- Upper of two plates that hold the four arms of a small research drone. Five a year, used indoors.
- Datum: plate centre. Arms lie at 45, 135, 225 and 315 degrees.
- Each arm's flat top has M3 threads 87 mm out, 17 mm to each side, and 113 mm out, 13.5 mm to each side.
- Four M3 posts pass on a 30.5 mm square.
- Under each arm line a speed controller, 30 x 13.5 mm, is taped from 52 to 82 mm out. Its motor plug, 13 mm wide, lies from 82 to 93 mm and must be reachable from above. Signal leads rise from the arm just beyond it.
- A regulator, 18 x 40 mm, is taped on top at the centre.
- Moving servos come to 72 mm from the centre, midway between the arms.
- At full thrust each arm pushes inward with 63 N in the plate's plane.
- Every gram counts.

The load lies in the plane, so a flat sheet suits: 2 mm FR4, drilled and routed, with no tooling for five pieces.

Material stays only on the load lines. Four lobes cover the arms' screws, and a 10 mm spoke joins each to the hub. A spoke's free length is about 56 mm. As a pinned strut of 10 x 2 mm at 20 GPa it buckles at π² × 20,000 × 6.7 / 56² = 420 N, against 63 N.

Between the lobes the edge curves in to 62 mm, 10 mm clear of the servos. A 4.5 mm band along that edge ties neighbouring lobes together round a large window.

Each lobe has its own window, from 84 mm outward. It opens over the motor plug and lets the signal leads up. A 26 mm eye lightens the hub and leaves a border for the regulator's tape. All screw holes are 3.4 mm.

The part in FreeCAD (millimetres):

```python
"""Top plate."""

import math
import FreeCAD as App
import Part
from FreeCAD import Vector

THIN_SHEET = 2
M3_CLEAR = 3.4
ARM_ANGLES = (45, 135, 225, 315)
PLATE_LOBE = [(81, 23), (111, 23), (129, 7)]
PLATE_WAIST = 62
PLATE_HUB, PLATE_SPOKE, PLATE_BAND = 18.5, 10, 4.5
DECK_WINDOW_END = [(77, PLATE_SPOKE / 2), (77, 23)]
DECK_LOBE_WINDOW, DECK_EYE = [(84, 10.5), (93, 13), (95, 18.5), (107, 18.5), (108, 8), (118, 7.5), (124.5, 4)], 13
ROOT_SCREWS = [(87, 17), (87, -17), (113, 13.5), (113, -13.5)]
STACK_PITCH = 30.5
STACK = [(sx * STACK_PITCH / 2, sy * STACK_PITCH / 2) for sx in (1, -1) for sy in (1, -1)]


def polar(radius, angle):
    return radius * math.cos(math.radians(angle)), radius * math.sin(math.radians(angle))


def turned(point, angle):
    x, y = polar(1, angle)
    return point[0] * x - point[1] * y, point[0] * y + point[1] * x


def both_sides(points):
    """Half an outline beside the x axis, completed by its mirror image."""
    return [*points, *[(x, -y) for x, y in reversed(points) if y]]


def polyline(points):
    return Part.makePolygon([Vector(x, y, 0) for x, y in points])


def arc(start, middle, end):
    return Part.Arc(*[Vector(x, y, 0) for x, y in (start, middle, end)]).toShape()


def sheet(wire):
    return Part.Face(wire).extrude(Vector(0, 0, THIN_SHEET))


def rounded(shape, radius):
    """A sheet with round corners."""
    upright = [e for e in shape.Edges if abs(e.CenterOfMass.z - THIN_SHEET / 2) < 1e-4]
    return shape.makeFillet(radius, upright)


def posts(points, d, z0, z1):
    return [Part.makeCylinder(d / 2, z1 - z0, Vector(x, y, z0)) for x, y in points]


def centre_plate(lobe, window_end):
    """Four lobes on the diagonals, each on a spoke from the hub, with a window between each two."""
    corners = both_sides(lobe)[::-1]
    waist = arc(turned(corners[0], 45), (PLATE_WAIST, 0), turned(corners[-1], -45)).Curve
    spoke_end = [turned((x, -y), 45) for x, y in window_end]
    outline = both_sides([(PLATE_HUB, PLATE_HUB - PLATE_SPOKE / math.sqrt(2)), *spoke_end])
    window = sheet(polyline([*outline, outline[0]]))
    window = window.cut(Part.makeCylinder(waist.Radius + PLATE_BAND, THIN_SHEET, waist.Center))
    window = rounded(window, 2)

    edges = []
    for angle in ARM_ANGLES:
        edges += polyline([turned(p, angle) for p in corners]).Edges
        edges.append(arc(turned(corners[-1], angle), polar(PLATE_WAIST, angle + 45), turned(corners[0], angle + 90)))
    body = rounded(sheet(Part.Wire(edges)), 3)
    return body.cut([window.rotated(Vector(0, 0, 0), Vector(0, 0, 1), 90 * i) for i in range(len(ARM_ANGLES))])


def round_the_arms(points):
    return [turned(p, angle) for angle in ARM_ANGLES for p in points]


plate = centre_plate(PLATE_LOBE, DECK_WINDOW_END)

lobe_outline = both_sides(DECK_LOBE_WINDOW)
lobe_window = rounded(sheet(polyline([*lobe_outline, lobe_outline[0]])), 2.5)
plate = plate.cut([lobe_window.rotated(Vector(0, 0, 0), Vector(0, 0, 1), angle) for angle in ARM_ANGLES])

plate = plate.cut(Part.makeCylinder(DECK_EYE, THIN_SHEET))
plate = plate.cut(posts(round_the_arms(ROOT_SCREWS) + STACK, M3_CLEAR, 0, THIN_SHEET))

result = plate
Part.show(result)
```
